Two legs of a walking toy slide on this crosswise part, which also keeps the tops of the motor plates apart. Distances are from the toy's middle plane and are the same on both sides.

- Plates: inner faces at 4.6 mm, 0.5 mm thick, holes 2.58 mm.
- Legs: each is 0.5 mm thick, from 6.0 to 6.5 mm, with an upright slot 1.9 mm wide. It slides 2.6 mm and tilts 3° each way, up to 85 times a minute.
- Outside each leg, a ring of 0.8 mm thickness and 1.45 mm bore keeps it on. The rings go on last, with a straight punch.
- A leg that is held by hand presses on the part with about 1.4 N.
- Oil is applied once, at assembly.
- The yearly need is 30,000.

One stepped pin can space the plates and guide both legs. It is cold headed from C10C steel: each end is extruded in a closed die, and the last die swells the middle. Case-hardening protects the surfaces that the slots rub on.

The middle is 3.0 mm thick and 9.2 mm long, so its shoulders hold the plates' inner faces apart. Necks of 2.5 mm pass through the plates and end at 5.95 mm. They are wider than the legs' 1.9 mm slots, so their ends keep the legs off the plates.

The guides are 1.8 mm thick, which leaves 0.1 mm of play in the slots. They run from 5.95 to 6.65 mm, so a 0.5 mm leg has 0.2 mm to move sideways and can tilt.

The ends step down to 1.5 mm and are knurled for the rings. Each ring stops against the guide's shoulder, so the punch cannot clamp the leg.

The model, in CadQuery:

```python
"""Guide pin. Spaces the tops of the plates; the legs' slots slide on its ends, each between a shoulder and a ring."""

import cadquery as cq

LEG_T = 0.5
LEG_Y = 6.0
FRAME_IN = 4.6
SHAFT_D = 1.5
RING_T = 0.8
RING_Y = LEG_Y + LEG_T + 0.15
PILLAR_D, PILLAR_NECK_D, GUIDE_D = 3.0, 2.5, 1.8


def turned(*corners):
    """A solid of revolution about z through (radius, z) corners."""
    return cq.Workplane("XZ").polyline(corners).close().revolve(360, (0, 0), (0, 1))


def spindle(*steps):
    """Corners of a stepped shaft from (diameter, from, to), with a lead-in at each end."""
    line = [(d / 2, z) for d, low, high in steps for z in (low, high)]
    (r0, z0), *middle, (r1, z1) = line
    return [(0, z0), (r0 - 0.2, z0), (r0, z0 + 0.3), *middle, (r1, z1 - 0.3), (r1 - 0.2, z1), (0, z1)]


CRANK_END = RING_Y + RING_T + 0.3


def guide_pin_line():
    neck = LEG_Y - 0.05
    half = [(PILLAR_NECK_D, FRAME_IN, neck), (GUIDE_D, neck, RING_Y), (SHAFT_D, RING_Y, CRANK_END)]
    return spindle(*[(d, -far, -near) for d, near, far in half[::-1]], (PILLAR_D, -FRAME_IN, FRAME_IN), *half)


result = turned(*guide_pin_line())
```
